- Floor of a mower's battery box; it carries two batteries and keeps them from sliding along y on banks. A notched hold-down bar across their tops keeps them from sliding sideways.
- Datum: deck top, machine centreline, y forward from the rear wall.
- Box walls, inside: 331 mm apart up to y 59.5, then 423 mm apart up to y 194.5.
- An alternator stands through it and needs a window 144 mm wide from y 46 to the front.
- Batteries: cases 76 × 180 mm, 6.1 kg each, centred at x ±122.5, y 98, on 3 mm pads.
- M6 threads in the deck at x ±190, y 77 and 177; M6 hold-down rods at x ±186, y 124.
- Shocks of 3 g along y, 180 N a battery.
- Damp; 500 a year.

The deck below carries the weight, so thin sheet is enough: 1.5 mm DC01, laser-cut to fit inside the walls and welded to them. The alternator's window leaves a U, joined by a 45 mm strip at the rear.

The floor's real work is to locate the batteries. Four tabs, 60 mm wide and 14 mm high, are bent up from the sheet at the batteries' ends, with 0.5 mm of play. If a 180 N shock lands wholly on a tab's top edge, 13.25 mm above the middle of the sheet, it makes 180 × 13.25 / 22.5 = 106 MPa at the foot of the bend, which the soft steel takes without setting. The notches that free the tabs are 64 mm wide and open at the sheet's edge.

Six 6.6 mm holes take the deck bolts and the rods. The floor is powder-coated together with the box, after welding.

CAD program (CadQuery, mm):

```python
"""Battery floor. The origin is on the deck's top, 272 mm ahead of the rear wall, so y here is the brief's y less 272."""

import math
import cadquery as cq

M6 = 6.6
EDGE_BREAK = 0.3  # on the cut edges of blanks that are too long for the tumbler
BOX_T = 1.5
BOX_BACK = -272
HOOD_W = 144
HOOD_BACK = -226
NECK_W = 334
WING_W = 426
WING_FRONT = -214
WING_BACK = -76
BATTERY = (77, 181, 167)
BATTERY_X = 122.5
BATTERY_Y = -174
BATTERY_TAB_W = 60
BATTERY_TAB_H = 14
BATTERY_CASE = BATTERY[0] - 1, BATTERY[1] - 1  # under its lid
HOLD_Y = -148
HOLD_ROD_X = 186
BATTERY_PLAY = 0.5
SIDES = (-1, 1)
CORNERS = [(side, end) for end in SIDES for side in SIDES]

FLOOR_BOLTS = [(i * 380 / 2, -145 + j * 100 / 2) for i, j in CORNERS]
HOLD_RODS = [(s * HOLD_ROD_X, HOLD_Y) for s in SIDES]


def tab(x, y, end, t):
    """A tab bent up from the plate's edge at y, with an inside radius of t."""
    c = math.sqrt(0.5)
    return (
        cq.Workplane("YZ", origin=(x - BATTERY_TAB_W / 2, 0, 0))
        .moveTo(y, 0)
        .lineTo(y, t)
        .threePointArc((y + end * t * c, 2 * t - t * c), (y + end * t, 2 * t))
        .lineTo(y + end * t, BATTERY_TAB_H)
        .lineTo(y + end * 2 * t, BATTERY_TAB_H)
        .lineTo(y + end * 2 * t, 2 * t)
        .threePointArc((y + end * 2 * t * c, 2 * t - 2 * t * c), (y, 0))
        .close()
        .extrude(BATTERY_TAB_W)
    )


t, window = BOX_T, HOOD_W / 2
right = [
    (NECK_W / 2 - t, BOX_BACK + 0.5),
    (NECK_W / 2 - t, WING_FRONT + t),
    (WING_W / 2 - t, WING_FRONT + t),
    (WING_W / 2 - t, WING_BACK - t),
    (window, WING_BACK - t),
    (window, HOOD_BACK),
]
floor = (
    cq.Workplane("XY")
    .polyline(right + [(-x, y) for x, y in right[::-1]])
    .close()
    .extrude(t)
)
# inner corners of the neck and of the hood's window
floor = (
    floor.edges("|Z")
    .filter(lambda e: abs(e.Center().x) < NECK_W / 2 and BOX_BACK + 1 < e.Center().y < WING_FRONT + 2 * t)
    .fillet(2 * t)
)
# outer corners of the wings
floor = floor.edges("|Z").edges(">X or <X").fillet(t)

for side, end in CORNERS:  # tabs that locate the batteries' ends
    x, y = side * BATTERY_X, BATTERY_Y + end * (BATTERY_CASE[1] / 2 + BATTERY_PLAY - t)
    notch = cq.Workplane("XY").center(x, y + 6 * end).rect(BATTERY_TAB_W + 4, 12).extrude(t)
    floor = floor.cut(notch).union(tab(x, y, end, t))

floor = floor.cut(cq.Workplane("XY").pushPoints(FLOOR_BOLTS + HOLD_RODS).circle(M6 / 2).extrude(t))

# Chamfers the outline and the tabs on both faces. Corner reliefs and round holes stay as cut.
floor = (
    floor.edges("%LINE")
    .filter(lambda e: e.Length() > 5 * t + 0.01)
    # of the edges as long as a tab is wide, only those on its top are not bend lines
    .filter(lambda e: abs(e.Length() - BATTERY_TAB_W) > 0.01 or e.Center().z > BATTERY_TAB_H - 0.01)
    .chamfer(EDGE_BREAK)
)

result = floor
```
